Two of these, one on each side, hang a folding landing leg from a quadcopter's cross tube. Datum: leg pivot with the leg lowered; X outboard, Y up.

- The cross tube is 12.7 mm square, its axis at Y 22, ending at X 37.5. The body's edge is at X −10 and should locate the bracket.
- The leg is a 12.7 mm square tube between the pair, with M3 screws at the pivot and 24.5 mm down. The lower one has a wing nut and 11 mm washers.
- The leg leans 15° outboard and swings up until level. Its top is 6.35 mm above the pivot.
- When down, it must lock so that landing cannot fold it, whatever the nut's tightness.
- Landing: 50 N upward on a skid 155 mm down the leg, 100 mm to one side; or 30 N along the skid.
- Stay above Y −40, and within 13.6 mm of the leg's mid-plane at tube height.
- 400 a year, one version only.

One flat piece has to clamp, guide and latch, so it is routed from 1.6 mm FR4. Being flat, it serves on either side.

Four screw holes lie 8 mm above and below the cross tube's axis; M3 screws there pass the tube with 0.15 mm to spare and need no holes in it. The inner edge butts on the body at X −10.

A 75° arc slot on a 24.5 mm radius guides the lock screw. At its lower end, and at the pivot, 5 mm slots run up along the leg. Pushed up, the lock screw sits 1.9 mm beyond the arc's edge and cannot swing. Landing pushes it further in. In flight, though, the nut's grip alone would not do: with the nut loose, the leg's own weight would draw it 5 mm down, out of the notch, and the next landing could fold it. So a 3 mm clip pin, put in before each flight, holds the leg up. It passes a 3.2 mm hole at X 1.8, Y −6.8 in each of the pair, and one through the leg, 12 mm below its pivot hole, which is asked of the leg's designer. The play in these holes lets the leg drop only about 0.2 mm, so the lock screw stays in the notch. The pair is 15.9 mm across, so the pin needs at least 16 mm between head and clip.

The outer edge follows a 43 mm radius, which keeps the 11 mm washer fully on the sheet. The lowest point is at about Y −31.5. A slot beside the tube and a teardrop window save mass.

Loads along the skid, or on one end of it, bend the pair sideways. That is the weak direction and must be tested.

The model, in CadQuery:

```python
"""Cheek."""

from math import cos, radians, sin, sqrt
import cadquery as cq

SHEET = 1.6  # natural FR4 glass-epoxy, without copper
INSIDE_R = 1.2  # inside corners of routed plates, for a 2 mm cutter
M3_HOLE = 3.2  # ISO 273 close fit; also the width of the slots that M3 screws ride in
BESIDE_TUBE = 8.0  # from a tube's axis to the screws that pass beside it
TAB_END = 70.5
LEG_PIVOT_Y = 80.5
LEG_PIVOT_DROP = 22.0  # under the cross tube's axis
LEG_SPLAY = 15.0
LEG_FOLD = 75.0
LEG_LOCK = 24.5  # pivot to wing nut
LEG_LATCH = 5.0  # travel up into the notch
LEG_PIN = 12.0  # pivot to the 3 mm clip pin that keeps the leg up in the notch
CHEEK_INNER = TAB_END - LEG_PIVOT_Y  # it butts on the body's edge
CHEEK_OUTER = 37.5
CHEEK_TOP = 35.5
CHEEK_KNEE = 11.0  # the sides run straight down to here
CHEEK_R = 43.0
CHEEK_CORNER = 3.0
CHEEK_SCREW_X = (-3.5, 33.0)
CHEEK_SCREWS = [(x, LEG_PIVOT_DROP + y) for x in CHEEK_SCREW_X for y in (BESIDE_TUBE, -BESIDE_TUBE)]
CHEEK_SLOT_X = 14.0
CHEEK_SLOT = (31.5, 8.5)
DROP_TIP = (18.0, 13.0)  # the teardrop window
DROP_BACK = (5.5, -3.0)
DROP_HEEL = (17.5, -6.5)
DROP_RADII = (16.5, 6.5, 25.0)  # of its back, its belly and its hollow side
DROP_HEEL_R = 3.0
LEG_HINGE_HOLES = [0, LEG_LOCK]


def polar(radius, angle):
    return (radius * cos(radians(angle)), radius * sin(radians(angle)))


down = LEG_SPLAY - 90  # the way the leg points
toe = (0, CHEEK_KNEE - sqrt(CHEEK_R**2 - (CHEEK_OUTER - CHEEK_R) ** 2))
outline = (
    cq.Workplane("XY")
    .moveTo(*toe)
    .lineTo(CHEEK_INNER, CHEEK_KNEE)
    .lineTo(CHEEK_INNER, CHEEK_TOP)
    .lineTo(CHEEK_OUTER, CHEEK_TOP)
    .lineTo(CHEEK_OUTER, CHEEK_KNEE)
    .radiusArc(toe, CHEEK_R)
    .close()
    .extrude(SHEET)
    .edges("|Z and >Y")
    .fillet(CHEEK_CORNER)
    .edges("|Z and <Y")
    .fillet(INSIDE_R)
)

drop = (
    cq.Workplane("XY")
    .moveTo(*DROP_TIP)
    .radiusArc(DROP_BACK, -DROP_RADII[0])
    .radiusArc(DROP_HEEL, -DROP_RADII[1])
    .radiusArc(DROP_TIP, DROP_RADII[2])
    .close()
    .extrude(SHEET)
)
for corner, radius in ((DROP_TIP, INSIDE_R), (DROP_HEEL, DROP_HEEL_R)):
    drop = drop.edges(cq.selectors.NearestToPointSelector((*corner, SHEET / 2))).fillet(radius)

slot = cq.Workplane("XY").center(CHEEK_SLOT_X, LEG_PIVOT_DROP).slot2D(*CHEEK_SLOT).extrude(SHEET)
screws = cq.Workplane("XY").pushPoints(CHEEK_SCREWS).circle(M3_HOLE / 2).extrude(SHEET)

# The leg's openings are drawn with the leg along X, then turned down.
swing_outer = LEG_LOCK + M3_HOLE / 2
swing_inner = LEG_LOCK - M3_HOLE / 2
swing = (
    cq.Workplane("XY")
    .moveTo(swing_outer, 0)
    .threePointArc(polar(swing_outer, LEG_FOLD / 2), polar(swing_outer, LEG_FOLD))
    .tangentArcPoint(polar(swing_inner, LEG_FOLD), relative=False)
    .threePointArc(polar(swing_inner, LEG_FOLD / 2), (swing_inner, 0))
    .tangentArcPoint((swing_outer, 0), relative=False)
    .close()
    .extrude(SHEET)
    .rotate((0, 0, 0), (0, 0, 1), down)
)
# The pivot's slot and the notch: pushed up into them, the leg cannot fold.
latch = (
    cq.Workplane("XY")
    .pushPoints([(x - LEG_LATCH / 2, 0) for x in LEG_HINGE_HOLES])
    .slot2D(LEG_LATCH + M3_HOLE, M3_HOLE)
    .extrude(SHEET)
    .rotate((0, 0, 0), (0, 0, 1), down)
)
pin = (  # meets the leg's pin hole when the leg is pushed up
    cq.Workplane("XY")
    .moveTo(LEG_PIN - LEG_LATCH, 0)
    .circle(M3_HOLE / 2)
    .extrude(SHEET)
    .rotate((0, 0, 0), (0, 0, 1), down)
)

result = outline.cut(drop).cut(slot).cut(swing).cut(latch).cut(screws).cut(pin)
```
